Six arms of a spraying drone meet between two plates 34 mm apart. This is the lower one. Datum: its centre, x right, y to the nose.
- Arm clamps every 60° from x, at radii 110 and 171: M3 screws 16.5 to each side, a 3 mm dowel 10 to the clockwise side. Each arm puts 1.4 kN of in-plane shear into its two dowels.
- Leg sockets: M5 at x ±92.8, y ±88.5 and ±111.5.
- M3: spacers (0, ±140); cover, radius 163 midway between arms; circuit board, radius 50 at 30, 150, 210, 330°; hose tees (−43, 139), (149, 9), (−149, −9).
- Battery sockets 17 × 35 at (±23, 124), M3 at 22 fore and aft.
- Grommet for a 14 mm hole, radius 92 at 30°; M6 aerial (184.5, 14); lamp lead (0, −118).
- Cover's inside: 171 to its flats, 194 at the arms.
- 200 a year.

The dowels decide the sheet. Each carries 700 N. It ends flush with the underside, where its own chamfer takes up to 0.5 mm, so it bears on 1 mm of the sheet: 700 / (3 × 1) = 233 MPa of bearing pressure. 7075-T6 takes it with a wide margin, so I stay at 1.5 mm.

A flat outline with some seventy openings suits laser cutting. The twelve dowel holes are reamed to 3.05 mm, because they locate the arms. The screw holes are plain clearance, 3.4 mm for M3 and 5.5 mm for M5.

The outline is a hexagon, 169 mm from the centre to its flats, with a lobe 40 mm wide under each arm that reaches 192 mm. On the right the lobe makes room for the aerial, whose hole would otherwise break through the edge. Round the edge about 2 mm stays open to the cover, so water that gets in can drain. Corners have a 6 mm radius. The battery sockets drop through windows of 17.4 × 35.4 mm, with 0.2 mm of room on each side.

Left sharp from the cut, the edges would nick hands and chafe leads. So the outline, the windows and the lamp lead's hole are broken by 0.25 mm on both sides. The dowel holes are not, so the dowels lose none of their bearing.

The model, in FreeCAD:

```python
"""Lower plate."""

import math
import FreeCAD as App
import Part
from FreeCAD import Vector


def sin(a): return math.sin(math.radians(a))


def cos(a): return math.cos(math.radians(a))


def tan(a): return math.tan(math.radians(a))


def polar(r, a): return (r * cos(a), r * sin(a))


ARM_Z = 550
BEARINGS = range(0, 360, 60)
BETWEEN = range(30, 360, 60)
CLEAR = {3: 3.4, 4: 4.5, 5: 5.5}  # ISO 273 medium
PLATE_T, PLATE_GAP = 1.5, 34
PLATE_R = 6
PLATE_EDGE = 0.25  # the outline, the windows and the lamp lead's hole are broken by this on both sides
LOWER_FLAT = 169
LOWER_LOBE = 192
PLATE_LOBE_W = 40
CLAMP_R = (110, 171)
CLAMP_BOLTS = 33
DOWEL, DOWEL_Y, DOWEL_PLAY = (3, 6), -10, 0.05  # ISO 2338, from each clamp into each plate
STANDOFF_R = 140
BLOCK_R = 163
FLOOR_Z = ARM_Z - PLATE_GAP / 2
BELLY_Z = FLOOR_Z - PLATE_T
SKID_X = 260
LEG_Y = 100
SPLAY = 18
FOAM_D = 34
SKID_Z = FOAM_D / 2
LEG_L = (BELLY_Z - SKID_Z) / cos(SPLAY)
LEG_TOP_X = SKID_X - LEG_L * sin(SPLAY)
SOCKET_SCREWS = 23
BOARD_HOLES = [polar(50, a) for a in (30, 150, 210, 330)]
QS8 = (17, 35)
QS8_AT = ((-23, 124), (23, 124))
QS8_SCREWS = 44
LAMP_Y = -118
AERIAL_AT = (184.5, 14)
GROMMET_AT, GROMMET_HOLE = polar(92, 30), 14
TEE_X = 140
FEED_TEE = (-52, 148)
HOSE_TEES = ((*FEED_TEE, -90), (TEE_X, 0, 0), (-TEE_X, 0, 180))  # place, and bearing of the branch
TEE_HOLE = (9, 9)


def on_arms(points):
    return [(x * cos(a) - y * sin(a), x * sin(a) + y * cos(a)) for a in BEARINGS for x, y in points]


CLAMP_HOLES = on_arms([(r, s * CLAMP_BOLTS / 2) for r in CLAMP_R for s in (-1, 1)])
DOWEL_HOLES = on_arms([(r, DOWEL_Y) for r in CLAMP_R])
STANDOFF_AT = [(0, s * STANDOFF_R) for s in (1, -1)]
BLOCK_AT = [polar(BLOCK_R, a) for a in BETWEEN]
SOCKET_HOLES = [(i * LEG_TOP_X, j * LEG_Y + k * SOCKET_SCREWS / 2) for j in (-1, 1) for i in (1, -1) for k in (-1, 1)]
QS8_HOLES = [(x, y + s * QS8_SCREWS / 2) for x, y in QS8_AT for s in (-1, 1)]
TEE_PLACES = [App.Placement(Vector(x, y, 0), App.Rotation(Vector(0, 0, 1), a)) for x, y, a in HOSE_TEES]
TEE_HOLES = [tuple(t.multVec(Vector(*TEE_HOLE, 0)))[:2] for t in TEE_PLACES]
LOWER_HOLES = {CLEAR[3]: CLAMP_HOLES + STANDOFF_AT + BLOCK_AT + BOARD_HOLES + QS8_HOLES + TEE_HOLES, CLEAR[5]: SOCKET_HOLES, 6.5: [AERIAL_AT, (0, LAMP_Y)]}
REAMED_HOLES = {DOWEL[0] + DOWEL_PLAY: DOWEL_HOLES}


def is_upright(edge):
    return abs(edge.CenterOfMass.z - PLATE_T / 2) < 0.01


def rounded(shape, radius):
    return shape.makeFillet(radius, [e for e in shape.Edges if is_upright(e)])


def lobed(flat, lobe, flare):
    root = flat / cos(30) - flare * tan(30)
    points = on_arms([(root, -flare), (lobe, -PLATE_LOBE_W / 2), (lobe, PLATE_LOBE_W / 2), (root, flare)])
    outline = Part.makePolygon([Vector(x, y, 0) for x, y in points + points[:1]])
    return rounded(Part.Face(outline).extrude(Vector(0, 0, PLATE_T)), PLATE_R)


def drilled(shape, holes):
    return shape.cut([Part.makeCylinder(d / 2, 20, Vector(x, y, -10)) for d, places in holes.items() for x, y in places])


def lower_blank():
    plate = lobed(LOWER_FLAT, LOWER_LOBE, 32)
    w, h = QS8[0] + 0.4, QS8[1] + 0.4
    windows = [rounded(Part.makeBox(w, h, PLATE_T, Vector(x - w / 2, y - h / 2, 0)), 2.5) for x, y in QS8_AT]
    plate = plate.cut(windows)
    plate = drilled(plate, {GROMMET_HOLE: [GROMMET_AT]})
    return drilled(plate, LOWER_HOLES)


plate = lower_blank()
rims = [e for e in plate.Edges if not is_upright(e)]
# Of the round holes, only the lamp lead's is broken
plate = plate.makeChamfer(PLATE_EDGE, [e for e in rims if len(e.Vertexes) > 1 or abs(e.Curve.Center.y - LAMP_Y) < 0.01])

result = drilled(plate, REAMED_HOLES)
Part.show(result)
```
